Inside an android's face, small servos move the brows and the corners of the mouth. Each needs a link from the servo's horn to a lever, four in all for the one head built a year.

Horn and lever are both 1.5 mm thick and lie in one plane, with 1.04 mm holes that stand 29 mm apart. Take that plane's middle as datum. The head of the horn's screw is 4 mm across and rises to 2.35 mm above it. Within the servos' set travel the middle of the wire stays at least 6 mm from that screw's axis. The strongest servo gives 0.42 N m at stall, at a hole 13.5 mm from its axis. The link both pushes and pulls, turns freely in both holes, and must come off for service with tweezers.

At stall the link carries 0.42 / 0.0135 = 31 N. Holes of 1.04 mm call for 1 mm wire, and I bend it from spring steel as a flat U with two straight legs, 29 mm apart.

The bridge runs 3 mm above the holes' plane. Its underside is then at 2.5 mm, which is 0.15 mm higher than the screw head, but only at rest: a pull bows the bridge toward the holes' plane, by 0.15 mm at about 5 N and by up to 0.8 mm at stall. So it must not cross the head under load. Within the set travel it passes beside the head with 3.5 mm to spare, and the servos must be kept to that travel. The 3 mm offset is what loads the wire: 31 N × 3 mm on a section modulus of 0.098 mm³ gives 950 MPa, or about 1,400 MPa when pushing, as the wire bows. Drawn spring wire of this size bears around 2,000. Soft wire would stay bent. Buckling would need about 119 N.

The bends have a 2 mm radius and end 0.25 mm above the horn, so only straight wire turns in the holes. The legs reach 1.95 mm out behind, enough for a push-on keeper 1.5 mm thick. A Z-bend would need no keeper, but it has to be threaded in at an angle.

The model, in build123d:

```python
"""Lift link."""

from build123d import *

WIRE = 1
LIFT_LINK = 29
LINK_RISE = 3
LINK_LEG = 2.7
LINK_RADIUS = 2


def wire_path(length, legs):
    """Corners of a link with so many straight legs; the holes that it joins lie on z = 0."""
    return [(0, 0, -LINK_LEG), (0, 0, LINK_RISE), (length, 0, LINK_RISE)] + [(length, 0, -LINK_LEG)] * (legs == 2)


length = LIFT_LINK
legs = 2

with BuildPart() as link:
    with BuildLine() as path:
        FilletPolyline(*wire_path(length, legs), radius=LINK_RADIUS)
    with BuildSketch(Plane.XY.offset(-LINK_LEG)):
        Circle(WIRE / 2)
    sweep(path=path.line)

result = link.part
```
